This is the level arm of a lift cart, two a year. It carries a gripper over a fire and rides up and down in a mast.

Distances are from the arm's front end:

- The wrist axis lies 35 mm ahead. Its two side plates are fixed over the first 65 mm.
- The hand weighs 7.5 kg, centred 395 mm ahead of the end. A load of 2 kg hangs 827 mm ahead.
- The mast's guides hold the arm at 970 and 1220 mm. The arm must run past both.
- Guide blocks face each other 55 mm apart across the arm, and their brackets need part of that gap.
- An actuator, a rope guide, a switch and tube clips sit on the top and sides. Several are shifted along the arm when the ropes are set.
- The wrist's stop, the two hangers of the lift ropes and the guide brackets of one side are screwed to the underside.
- The front end should sag no more than 15 mm under load.

Fittings that shift along the arm call for a slot on every side, so the boom is a length of 40 mm slotted profile in 6063-T6. It is sawn to 1260 mm, which leaves 40 mm behind the rear guide. Everything is held by slot nuts, so no hole weakens it.

The moment at the front guide is 7.5 x 9.81 x 1.365 + 2 x 9.81 x 1.797 + about 10 for the boom itself = 146 N m. The section has a second moment of area of about 83,000 mm⁴, which gives 35 MPa and a sag of about 9 mm.

A 30 mm profile of the same kind has about 27,000 mm⁴. It would be strong enough at 80 MPa, but would sag about 27 mm. At 40 mm wide, the boom leaves 15 mm of the 55 mm gap for the guide brackets.

The part in CadQuery (millimetres):

```python
"""Boom. It stands along z, with its front end at z = 0."""

import cadquery as cq

SLOT_MOUTH, SLOT_LIP, SLOT_WIDE, SLOT_KNEE, SLOT_FLOOR, SLOT_DEEP = 8.2, 2, 16.5, 5.5, 10.5, 8.5
CORE_HOLE, CORNER_WALL, PROFILE_EDGE = 6.8, 1.3, 1
BOOM, BOOM_Y = 40, (-860, 400)


def slot_points(half):
    """The slot of the face at x = half, from its lower lip to its upper."""
    side = [(half, SLOT_MOUTH / 2), (half - SLOT_LIP, SLOT_MOUTH / 2), (half - SLOT_LIP, SLOT_WIDE / 2), (half - SLOT_KNEE, SLOT_WIDE / 2), (half - SLOT_DEEP, SLOT_FLOOR / 2)]
    return [(x, -y) for x, y in side] + side[::-1]


half = BOOM / 2
side = slot_points(half) + [(half, half - PROFILE_EDGE), (half - PROFILE_EDGE, half)]
end = [(-y, x) for x, y in side]
rim = side + end + [(-x, -y) for x, y in side + end]

hollow = half - SLOT_WIDE / 2 - 2 * CORNER_WALL
hollow_spacing = BOOM - 2 * CORNER_WALL - hollow

result = (
    cq.Workplane("XY")
    .polyline(rim)
    .close()
    .moveTo(0, 0)
    .circle(CORE_HOLE / 2)
    .rarray(hollow_spacing, hollow_spacing, 2, 2)
    .rect(hollow, hollow)
    .extrude(BOOM_Y[1] - BOOM_Y[0])
)
```
